- Closes the air-inlet end of a rubber muscle that bends a robot finger's last joint, and ties two side links together.
- Datum: the axis of the links' M2 screws, 13.5 mm from the hinge.
- Links: 7.5 mm wide, each with a groove 1.2 mm deep, from 2 mm behind the screw's axis to 2.05 mm ahead of it. The grooves' floors are 14.95 mm apart.
- Muscle: axis 14 mm behind the hinge, 13 mm outside, 10 mm bore. Its end face lies 1.3 mm toward the hinge from the datum. Its end has an inner bead 1.3 mm wide with a 7.4 mm hole, and takes a crimped ring of 12.4 mm bore.
- The joint bends 90°. At 0.8 MPa the muscle pushes with 87 N. Under load it arches outward and must be held from inside, with about 12 N.
- A matching cap faces this one across the hinge; together they stop the joint just past straight.
- Air enters from the wrist side through a 2.97 mm stem, 4 mm long.
- A sensor lead with its plug fitted passes near the hinge line, gripped by a 3 mm sleeve.
- 100 a year.

The 87 N push acts 14 mm behind the screws, so the cap is first of all a bracket. A 4 mm bar fits the links' grooves, which take thrust and moment and leave the screws to clamp. The neck behind it is 10 mm wide and 2.6 mm thick. Beside the lead's opening it sees about 90 MPa, comfortable in 7075-T6.

The spigot has a groove for the bead, an 11 mm collar that nips the rubber to 0.7 mm under the ring, and a 13 mm rib that the ring closes round.

A blade, 5 × 2.5 mm with rounded edges, holds the muscle from inside. It stands on the palm's side of the bore and is 17.5 mm long. At 90° the muscle's axis follows a 26.2 mm radius, which leaves room to about 20 mm from its face; the tip is at 19.5. A heel beside the blade meets the opposite tip as the back stop.

Two overlapping holes, 3.8 and 2.9 mm, let the plug through edgewise, and the smaller one then holds the sleeve. The cap is milled in two set-ups.

CAD program (CadQuery, mm):

```python
"""End inlet cap."""

import math
import cadquery as cq

SHORT = 13.5                               # hinge to cap screws: end joint
LINK_W, LINK_T = 7.5, 2
INNER = 10                                 # between the inner links
BUSH_FLANGE_T = 0.4
SIDE_PLAY = 0.075
OUTER = INNER + 2 * (LINK_T + BUSH_FLANGE_T + SIDE_PLAY)
LINK_SCREW = 2
LINK_CORE = 1.6
LINK_TAP = 3.5
LEAD_IN = 0.3
LEVER = 14                                 # muscle axis behind the hinge axes
BENDING_GROOVE = 7.6
GROOVE_W = 1.4
COLLAR_D, COLLAR_W = 11, 0.6
RING_BORE = 12.4
LOCK_RIB = 0.3
LOCK_W = 0.4
CAP_D, CAP_T, CAP_FILLET, BAR_T = 13, 2.6, 2.4, 4
DIE_ROOM = 12.3                            # radius round a ring that is kept free for the crimping die
BLADE_W, BLADE_T, BLADE_R, BLADE_PLAY = 5, 2.5, 1.2, 0.4                        # width, thickness, edge radius, and the gap between the two
BLADE_AT, BLADE_EDGE = (BLADE_T + BLADE_PLAY) / 2, 4.6                          # from the muscle's axis: sideways to its middle, and to its edge on the palm's side
BLADE_L = 17.5                             # from the collar; it stays inside the bore of a muscle that is bent to the joint's stop
BLADE_ARC, BLADE_TIP = 11, 1.3             # its back falls away to a tip on the palm's side
HEEL_AT = (-1.3, 2.7)                      # a heel beside each blade faces the other's tip: the centre of its round corner, which stays off the rubber
BLADE_GAP = 0.3                            # tip to heel; they meet if the joint is pushed 1.6 degrees back
CAP_SEAT = CAP_T - BAR_T / 2               # from a cap's screws to the seat on which its spigot stands
SPIGOT_FACE = LOCK_W + LOCK_RIB            # from that seat to the muscle
SPIGOT_L = SPIGOT_FACE + GROOVE_W + COLLAR_W
STEM_D = 3
WAY_D, WAY_Y = 3.8, -3.5                   # a cap's wide eye, which makes room for the lead's plug
EYE_D, EYE_Y = 2.9, -1                     # its eye for the leads; the two overlap, so that a plug passes edgewise
LEFT = (-1, 0, 0)
RIGHT = (1, 0, 0)
WRIST = (0, 0, -1)
TIP = (0, 0, 1)


def facing(normal, distance):
    """The plane of a face that looks along an axis; its x is the piece's x, or y on a face that looks along x."""
    x_dir = (0, 1, 0) if normal[0] else (1, 0, 0)
    return cq.Workplane(cq.Plane(tuple(n * distance for n in normal), x_dir, normal))


def turned(*profile):
    """A piece turned about z through corners (diameter, z)."""
    return (
        cq.Workplane("XZ")
        .polyline([(d / 2, z) for d, z in profile])
        .close()
        .revolve(360, (0, 0), (0, 1))
    )


def spigot(seat, groove):
    """Corners of a muscle's end, from its seat: the groove for the ring's tail, the rib, the groove for the bead, and the collar."""
    rib, face, collar = seat + LOCK_W, seat + SPIGOT_FACE, seat + SPIGOT_FACE + GROOVE_W
    return [(RING_BORE, seat), (RING_BORE, rib), (CAP_D, rib), (CAP_D, face), (groove, face), (groove, collar), (COLLAR_D, collar), (COLLAR_D, seat + SPIGOT_L)]


def cap_bar(width):
    neck = INNER / 2
    return (
        cq.Workplane("XY")
        .box(width, LINK_W, BAR_T)
        .edges("|Z and >Y")
        .chamfer(LEAD_IN)
        .union(cq.Workplane("XY", origin=(0, -LEVER / 2, 0)).box(2 * neck, LEVER, BAR_T))
        .union(cq.Workplane("XY", origin=(0, -LEVER, -BAR_T / 2)).circle(CAP_D / 2).extrude(BAR_T))
        .edges("|Z")
        .filter(lambda e: abs(abs(e.Center().x) - neck) < 0.01 and e.Center().y < 0)
        .fillet(CAP_FILLET)
    )


BLADE_NOSE = math.sqrt((BLADE_ARC - BLADE_TIP) ** 2 - (BLADE_ARC + BLADE_TIP - BLADE_W) ** 2) + BLADE_TIP      # from where the back falls away to the tip


def blade_heights(half, length):
    """From a cap's screws to its collar's top, its heel's top and its blade's tip."""
    foot = CAP_SEAT + SPIGOT_L
    return foot, 2 * half - foot - length - BLADE_GAP, foot + length


def blade_heel(foot, heel):
    """The blade's section, drawn out to a round corner under the other blade's tip."""
    inner, outer = BLADE_AT - BLADE_T / 2 + BLADE_R, BLADE_AT + BLADE_T / 2 - BLADE_R
    back, edge = BLADE_EDGE - BLADE_W + BLADE_R, BLADE_EDGE - BLADE_R
    return (
        cq.Workplane("XY", origin=(0, 0, foot))
        .polyline([(inner, back), (outer, back), (outer, edge), (inner, edge), HEEL_AT])
        .close()
        .offset2D(BLADE_R)
        .extrude(heel - foot)
    )


def blade(half, length):
    """Stands on a cap's collar, beside the muscle's axis and on the palm's side of it. Its heel is the joint's back stop."""
    foot, heel, tip = blade_heights(half, length)
    back, knee = BLADE_EDGE - BLADE_W, tip - BLADE_NOSE
    apex = (BLADE_EDGE, knee + math.sqrt(BLADE_ARC ** 2 - (BLADE_ARC - BLADE_W) ** 2))
    return (
        cq.Workplane("YZ", origin=(BLADE_AT - BLADE_T / 2, 0, 0))
        .moveTo(BLADE_EDGE, heel)
        .lineTo(back, heel)
        .lineTo(back, knee)
        .tangentArcPoint(apex, relative=False)
        .close()
        .extrude(BLADE_T)
        .edges(">Z")
        .fillet(BLADE_TIP)
        .faces("|X")
        .edges("not <Z")
        .fillet(BLADE_R)
        .union(blade_heel(foot, heel))
    )


def muscle_cap(width, half, length):
    """Closes and guides a muscle, and ties two links together. Its origin lies on the screws' axis; the blade points along z to the hinge."""
    cap = (
        cap_bar(width)
        .cut(
            cq.Workplane("XY", origin=(0, -LINK_W / 2 - LEVER, CAP_SEAT))
            .box(2 * OUTER, 2 * LEVER, BAR_T, centered=(True, True, False))
        )
        .cut(cq.Workplane("XY", origin=(0, -LEVER, CAP_SEAT)).circle(DIE_ROOM).extrude(BAR_T))
    )

    muscle_end = turned((0, CAP_SEAT), *spigot(CAP_SEAT, BENDING_GROOVE), (0, CAP_SEAT + SPIGOT_L))
    cap = cap.union(muscle_end.translate((0, -LEVER, 0))).union(blade(half, length).translate((0, -LEVER, 0)))

    # eyes for the leads
    for d, y in ((WAY_D, WAY_Y), (EYE_D, EYE_Y)):
        cap = (
            cap.copyWorkplane(facing(WRIST, BAR_T / 2))
            .pushPoints([(0, -y)])
            .cskHole(d, d + 2 * LEAD_IN, 90, BAR_T)
        )
    cap = (
        cap.copyWorkplane(facing(TIP, BAR_T / 2))
        .pushPoints([(0, EYE_Y)])
        .cskHole(EYE_D, EYE_D + 2 * LEAD_IN, 90, BAR_T)
    )

    # inlet, with the point of a 140 degree drill
    mouth = -BAR_T / 2
    bottom = mouth + CAP_T + SPIGOT_L + LEAD_IN
    inlet = turned(
        (0, mouth),
        (STEM_D + 2 * LEAD_IN, mouth),
        (STEM_D, mouth + LEAD_IN),
        (STEM_D, bottom),
        (0, bottom + STEM_D / 2 / math.tan(math.radians(140 / 2))),
    )
    cap = cap.cut(inlet.translate((0, -LEVER, 0)))

    # link screws
    cap = cap.copyWorkplane(facing(RIGHT, width / 2)).pushPoints([(0, 0)]).hole(LINK_CORE, width)
    for side in (LEFT, RIGHT):
        cap = cap.copyWorkplane(facing(side, width / 2)).pushPoints([(0, 0)]).hole(LINK_SCREW, LINK_TAP)
    return cap


result = muscle_cap(OUTER, SHORT, BLADE_L)
```
